- Function: holds the upper eyes of an axle's two coil-overs. Two such parts stand face to face, 26.4 mm apart, with the eyes between them.
- Datum: vehicle's centre line, at the hull's rim.
- Eyes: 142 mm left and right, 82 mm below, on M10 bolts.
- Support: two lengthwise ribs, 3 mm thick, 70 mm left and right. They reach up to the rim and may be slotted 30 mm deep from the top.
- Nothing may rise above the rim, where a lid lies. The spring seats begin 36 mm below the eyes.
- Load: each coil-over pushes with up to 2.5 kN, shared by the two parts, so 1.25 kN at each eye, nearly upright.
- Splash water and mud; never taken out.
- Needed: 800 a year.

Each eye hangs 70.5 mm outside the rib's face, so the part is a short cantilever to both sides: 1.25 kN x 70.5 mm = 88 N m.

I cut it flat from 4 mm S355. Slots 3.2 mm wide come up from the lower edge and interlock with those of the ribs, which sets its place before welding. Above each slot 30 mm of height remains. That section alone has 4 x 30² / 6 = 600 mm³, so the stress is 147 MPa, without counting the welds below it. S355 leaves a factor of 2.4 for blows.

Between the ribs the plate is 60 mm high, and a 100 x 28 mm slot leaves a chord above and below. Outside them it drops to the eyes and ends 18 mm below their centres, clear of the spring seats. The lower corners are rounded at 14 mm. The holes are 10.5 mm.

CAD program (CadQuery, mm):

```python
"""Shock bridge. x runs across from the vehicle's centre line and y up from the ground, so the hull's rim is at y = 828; z = 0 is the middle of the plate's thickness."""

import cadquery as cq

WHEELBASE = 950
AXLE_Y = -WHEELBASE / 2  # the rear axle is the front one turned half round
THICK = 3
RIM_Z = 828
RIB_X = 70
WEB, WEB_SPAN = 4, 292  # thickness of this plate and of the axle's two cross plates, and the room between those two
WEB_Y = AXLE_Y - WEB_SPAN / 2 - WEB  # front face of the axle's front cross plate
FORK_PLAY = 0.4
EYE_WIDTH = 26
EYE_GAP = EYE_WIDTH + FORK_PLAY  # the room between the two bridges, which are welded with a spacer between them at the eyes and masked there inside
EYE_Y = WEB_Y + WEB + EYE_GAP / 2
UPPER_EYE = (142, EYE_Y, 746)


def both(half):
    """A symmetric outline from its right half."""
    return [*half, *[(-p[0], *p[1:]) for p in reversed(half)]]


BRIDGE_LAP = 30

x, z = UPPER_EYE[0], UPPER_EYE[2]
points = both([(RIB_X + 15, RIM_Z - 2 * BRIDGE_LAP), (x - 16, z - 18), (x + 16, z - 18), (x + 45, RIM_Z)])
outline = (
    cq.Sketch()
    .polygon([*points, points[0]])
    .vertices("not >Y")
    .fillet(14)
    .reset()
    .push([(-x, z), (x, z)])
    .circle(10.5 / 2, mode="s")
    .reset()
    .push([(-RIB_X, RIM_Z - 2 * BRIDGE_LAP), (RIB_X, RIM_Z - 2 * BRIDGE_LAP)])
    .rect(THICK + 0.2, 2 * BRIDGE_LAP, mode="s")
    .reset()
    .push([(0, RIM_Z - BRIDGE_LAP)])
    .slot(100 - 28, 28, mode="s")
    .reset()
)
bridge = cq.Workplane("XY").workplane(offset=-WEB / 2).placeSketch(outline).extrude(WEB)

result = bridge
```
